We need one half of the skin over a robot's wrist: the half at y > 0, parted at y = 0. It must come off without the other half, for access to the electronics. One a year.

Two joints cross inside. One lies on the z axis. The other lies parallel to y, at x = 88, z = 0. Both sit in a metal frame of 37 mm radius round each axis, cut flat at y = 36, with an M3 thread there at x = 0, z = -7. It runs right through the frame's wall, which is 5 mm thick there; a motor's housing lies 1 mm behind.

Below, a bright ring, 86 across, begins at z = -40. At y = 35 a separate cap closes the end round the second joint, whose circuit board, 61 across, stands out past that plane. On top, at z = 74, lies a 54 mm keypad, glued to the other half; its lead goes down the z axis.

The other half holds M3 inserts at x = ±24, z = 50, facing y. Hands will grip this wrist.

The skin is a column of 44 mm radius, with a flat top and a rounded edge, that flows into a barrel round the second joint. One such piece is best sintered in PA12, then smoothed and painted. At 2.5 mm, the wall leaves 4.5 mm round the frame in the column, and 3.5 mm at the sides of the barrel.

The barrel is open at y = 35, so the board can stand out under the cap. There the curved wall would thin to a knife edge, so it is cut to end square.

One screw holds the shell to the frame. Its boss has a 2.5 mm floor on the flat at y = 36, so the head lies below the surface. The screw is an M3 x 8: it goes 5.5 mm in, through the whole thread, and ends 0.5 mm short of the motor's housing. An M3 x 10 would hit it. Two more go into the other half's inserts at z = 50, above the frame, and close the seam near the top. Their holes are 3.8 instead of 3.4, since two printed halves may not match exactly.

The keypad's lead passes a 4 mm hole, half of it in each shell, so this half pulls away without unplugging it. The lower edge ends 0.5 mm above the ring.

The model, in CadQuery:

```python
"""Wrist barrel shell."""

import math
import cadquery as cq

WRIST_OFFSET = 88
WALL = 2.5  # printed shells
SEAM = 0.5  # half the gap between two links
WRIST_R = 44
WRIST_SEAM = 14
ROLL_SEAM = 40
BOTTOM, TOP, CROWN = SEAM - ROLL_SEAM, 74, 16
MOUTH, HOLE, LEAN, CAP = SEAM - WRIST_SEAM, 39, -4, 35
ROWS = [(MOUTH, -43, 78, 43, 0, 2, 2.4), (-2, -43, 100, 43, 0, 2, 3), (18, -43, 98, 43, 0, 2, 2.8), (CAP, -43, 56, 43, 0, 2, 2.6)]
BLUNT = 3

SMALL_OD = 74
SHELL_SCREWS = [(0, SMALL_OD / 2 - 1, -7)]
BOSS_D, RECESS_D, BOSS_FLOOR, TIE_GRIP = 10, 6.6, 2.5, 4.5
SCREW_HOLE = 3.4  # ISO 273 medium
TIE_HOLE = 3.8  # ISO 273 coarse and 0.2 for printing, so that the screws find inserts that lie far apart
TIES = [(-24, 0, 50), (24, 0, 50)]  # screws from one half into inserts in the other

# z along the barrel's axis, y toward the link's column
lean = math.radians(LEAN)
BARREL_PLANE = cq.Plane(origin=(WRIST_OFFSET, 0, 0), xDir=(math.sin(lean), 0, -math.cos(lean)), normal=(0, 1, 0))


def rod(d, at, length):
    """A cylinder that runs from a point along +y."""
    return cq.Workplane("ZX", origin=at).circle(d / 2).extrude(length)


def flank(half, low, high, full_low, full_high):
    """Points along one side of a section, from y = -low past its widest line (x = half) to y = high; fullness 2 is an ellipse, 6 nearly square."""
    fine = []
    for k in range(-100, 101):
        turn = k * math.pi / 200
        reach, power = (high, full_high) if k > 0 else (-low, full_low)
        x = half * math.cos(turn) ** (2 / power) if abs(k) < 100 else 0
        fine.append((x, reach * abs(math.sin(turn)) ** (2 / power)))
    run = [0]
    for a, b in zip(fine, fine[1:]):
        run.append(run[-1] + math.dist(a, b))
    points, i = [], 0
    for k in range(12):
        s = run[-1] * k / 12
        while run[i + 1] <= s:
            i += 1
        t = (s - run[i]) / (run[i + 1] - run[i])
        points.append(tuple(u + (v - u) * t for u, v in zip(fine[i], fine[i + 1])))
    return [*points, fine[-1]]


def even(rows, count):
    """Rows at even steps, on curves that pass through the given ones and never overshoot them."""
    steps = [max(math.dist(a[:4], b[:4]), 1) for a, b in zip(rows, rows[1:])]
    rates = [[(v - u) / h for u, v in zip(a, b)] for a, b, h in zip(rows, rows[1:], steps)]
    slopes = [rates[0], *([2 * p * q / (p + q) if p * q > 0 else 0 for p, q in zip(a, b)] for a, b in zip(rates, rates[1:])), rates[-1]]
    out = []
    for i in range(count):
        s, k = i * sum(steps) / (count - 1), 0
        while k < len(steps) - 1 and s > steps[k]:
            s, k = s - steps[k], k + 1
        t, h = s / steps[k], steps[k]
        out.append([(1 + 2 * t) * (1 - t) ** 2 * a + t * (1 - t) ** 2 * h * p + t * t * (3 - 2 * t) * b + t * t * (t - 1) * h * q
                    for a, b, p, q in zip(rows[k], rows[k + 1], slopes[k], slopes[k + 1])])
    return out


def stacked(rows, wall=0, count=14):
    """A skin along the barrel through rows (z, y low, y high, half width, y of the widest line, fullness low, fullness high), or with a wall the room in it."""
    rows, wires = even(rows, count), []
    for k, (z, low, high, half, mid, *full) in enumerate(rows):
        a, b = rows[max(k - 1, 0)], rows[min(k + 1, count - 1)]
        inset = [wall * min(math.hypot(1, (b[i] - a[i]) / (b[0] - a[0])), 3) for i in (1, 2, 3)]
        side = flank(half - inset[2], mid - low - inset[0], high - mid - inset[1], *full)[::-1]
        ring = [*side, *((-x, y) for x, y in side[-2:0:-1])]
        points = [BARREL_PLANE.toWorldCoords((x, mid + y, z)) for x, y in ring]
        edge = cq.Edge.makeSpline(points, periodic=True, parameters=list(range(25)))
        wires.append(cq.Wire.assembleEdges([edge]))
    return cq.Workplane(obj=cq.Solid.makeLoft(wires))


def offset_skin(wall=0):
    """The wrist link: a crowned column, and beside it a barrel that flows into it."""
    r, top, bottom, crown = WRIST_R - wall, TOP - wall, BOTTOM - wall, CROWN - wall
    column = (
        cq.Workplane("XZ")
        .moveTo(0, bottom)
        .lineTo(r, bottom)
        .lineTo(r, top - crown)
        .tangentArcPoint((-crown, crown))
        .lineTo(0, top)
        .close()
        .revolve(360, (0, 0, 0), (0, 1, 0))
        .rotate((0, 0, 0), (0, 0, 1), -135)
    )
    return column.union(stacked([(ROWS[0][0] + wall, *ROWS[0][1:]), *ROWS[1:]], wall))


# The half of the link on the barrel's side
room = offset_skin(WALL).union(rod(2 * HOLE, (WRIST_OFFSET, MOUTH - 1, 0), CAP - MOUTH + 2))
back = cq.Workplane("XY").box(400, 200, 400).translate((0, -100, 0))
lead = cq.Workplane("XY", origin=(0, 0, TOP + 1)).circle(2).extrude(-2 * WALL)  # the keypad's lead
cap_opening = stacked([(z, *ROWS[-1][1:]) for z in (CAP - 2 * WALL, CAP + 1)], BLUNT, 2)
half = offset_skin().cut(room).cut(back).cut(lead).cut(cap_opening)

# Screw bosses, trimmed within the wall
clip = offset_skin(WALL / 2)
spots = [(s, BOSS_FLOOR, SCREW_HOLE) for s in SHELL_SCREWS] + [(s, TIE_GRIP, TIE_HOLE) for s in TIES]
for spot, thick, _ in spots:
    boss_d = BOSS_D + 1.5 * (thick == TIE_GRIP)
    half = half.union(rod(boss_d, spot, 70).intersect(clip))

# Screw holes, with recesses for the heads
for (x, y, z), thick, hole in spots:
    half = half.cut(rod(hole, (x, y - 1, z), thick + 2).union(rod(RECESS_D, (x, y + thick, z), 70 - thick)))

result = half
```
